This carriage slides under the printer's heated bed and carries it. Datum: the bed's centre, x across, y along the travel.

- Four bearing blocks, 34 across and 30 along, bolt underneath at x = ±87.5, y = -58.5 and 11.5, each by four M4 on 24 × 18.
- The bed stands on M3 levelling screws with springs at x = ±104.5, y = ±100. Their 22 mm wheels turn under the carriage, by hand.
- The belt's bracket takes two M4 at x = -25, y = -53.5 and -23.5, and pulls with up to 39 N.
- A clip for the bed's leads needs an M4 at x = 33, y = -23.5. It hangs underneath, and the leads come down to it through the carriage at about x = 22.5, y = -41.
- At the -y end of the stroke an edge at y = 137, facing -y, must meet a switch and its stop, between x = 122 and 130.5. Keep inside x = 135.

The carriage reverses at 3 m/s² with a 1 kg print on the bed. 2,000 a year.

Every gram here is accelerated with the print, so the plate is aluminium: 5052-H32, 3.04 thick, about 0.21 kg. Steel of that thickness would weigh nearly three times as much. All interfaces lie in one plane, so laser cutting alone shapes it, and tumbling takes off the burrs.

The body spans the four blocks. Arms run from it to the levelling screws, widening toward the body, where the bending is greatest. Around the screws they are only 11 wide, so the 22 mm wheels stand out on both sides for the fingers.

Three windows take out metal between the blocks, and the one from y = -49.5 to -31 on the right lets the bed's leads down. The web left between them carries the belt's bracket, and a 15 mm bar carries the lead clip.

The right arm runs on to y = 147 and turns outward to x = 132. That covers both the switch and its stop, 3 mm inside the limit.

The model, in CadQuery:

```python
"""Bed carriage. Its arms end narrower than the levelling wheels, which stand out on both sides of them."""

import cadquery as cq

RAIL_L = 400
NEAR_Y = -150  # inner face of the frame's near crossbar, on the frame's own y, where the bed's centre is drawn at BED_Y
FAR_Y = NEAR_Y + RAIL_L
M3_CLEAR = 3.4
M4_CLEAR = 4.5
BLOCK_L = 30
BLOCK_AXIS = 11
BLOCK_HOLES = (24, 18)
Y_TRAVEL = 270
Y_ROD_X = 87.5
Y_BELT_X = -3
BED_Y = 93.5
BED_SCREWS = (209, 200)
THUMB_D = 22
TABLE_T = 3.04
TABLE_SHIFT = -38.5
Y_BLOCK_PITCH = 70
TABLE_RIM, TABLE_BAR, TABLE_CLIP_X = 5.5, 15, 33  # round the levelling screws; the bar and the screw for the leads' clip
TABLE_LUG = (132, 137, 147)  # reach, near and far edge of the lug for the home switch
BELT_BRACKET_HOLES = [(11, -15), (11, 15)]
TABLE_Y = BED_Y + TABLE_SHIFT
Y_MID = (NEAR_Y + FAR_Y) / 2
Y_RANGE = [Y_MID - Y_TRAVEL / 2 - TABLE_Y, Y_MID + Y_TRAVEL / 2 - TABLE_Y]
Y_BLOCKS_MID = FAR_Y - Y_RANGE[1] - BED_Y - (Y_BLOCK_PITCH + BLOCK_L) / 2  # the bed's middle lies between the blocks


def outline(points, radii):
    """A polygonal plate with rounded corners: one radius for each."""
    plate = cq.Workplane("XY").polyline(points).close().extrude(TABLE_T)
    for (px, py), r in zip(points, radii):
        plate = plate.edges(cq.selectors.NearestToPointSelector((px, py, TABLE_T / 2))).fillet(r)
    return plate


def pad(x0, x1, y0, y1, r):
    return (
        cq.Workplane("XY")
        .box(x1 - x0, y1 - y0, TABLE_T, centered=False)
        .edges("|Z")
        .fillet(r)
        .translate((x0, y0, 0))
    )


def grid(dx, dy, x=0, y=0):
    return [(x + i * dx / 2, y + j * dy / 2) for i in (-1, 1) for j in (-1, 1)]


TABLE_BLOCKS, TABLE_CLIP = grid(2 * Y_ROD_X, Y_BLOCK_PITCH, 0, Y_BLOCKS_MID), (TABLE_CLIP_X, Y_BLOCKS_MID)
BELT_BRACKET_X = Y_BELT_X - BLOCK_AXIS

x, y = (pitch / 2 for pitch in BED_SCREWS)
w, arm, tip, neck = x + TABLE_RIM, x - TABLE_RIM, y + TABLE_RIM, y - THUMB_D / 2
near, far = (Y_BLOCKS_MID + s * (Y_BLOCK_PITCH + BLOCK_L) / 2 for s in (-1, 1))
reach, lug0, lug1 = TABLE_LUG

table = outline(
    [(-w, -tip), (-arm, -tip), (-arm, -neck), (-66, near), (66, near), (arm, -neck), (arm, -tip), (w, -tip), (w, lug0), (reach, lug0), (reach, lug1),
     (arm, lug1), (arm, neck), (40, far), (-40, far), (-arm, neck), (-arm, tip), (-w, tip)],
    (5, 5, 6, 10, 10, 6, 5, 5, 2, 1, 3, 5, 6, 10, 10, 6, 5, 5),
)
table = table.cut(pad(-64, -38, near + 24, far - 24, 8))
for y0, y1 in ((near + 24, Y_BLOCKS_MID - TABLE_BAR / 2), (Y_BLOCKS_MID + TABLE_BAR / 2, far - 24)):
    table = table.cut(pad(-2, 64, y0, y1, 8))

m4_holes = [p for block in TABLE_BLOCKS for p in grid(*BLOCK_HOLES, *block)]
m4_holes += [(BELT_BRACKET_X - u, TABLE_SHIFT + v) for u, v in BELT_BRACKET_HOLES]
m4_holes.append(TABLE_CLIP)
table = table.cut(cq.Workplane("XY").pushPoints(m4_holes).circle(M4_CLEAR / 2).extrude(TABLE_T))
table = table.cut(cq.Workplane("XY").pushPoints(grid(*BED_SCREWS)).circle(M3_CLEAR / 2).extrude(TABLE_T))

result = table
```
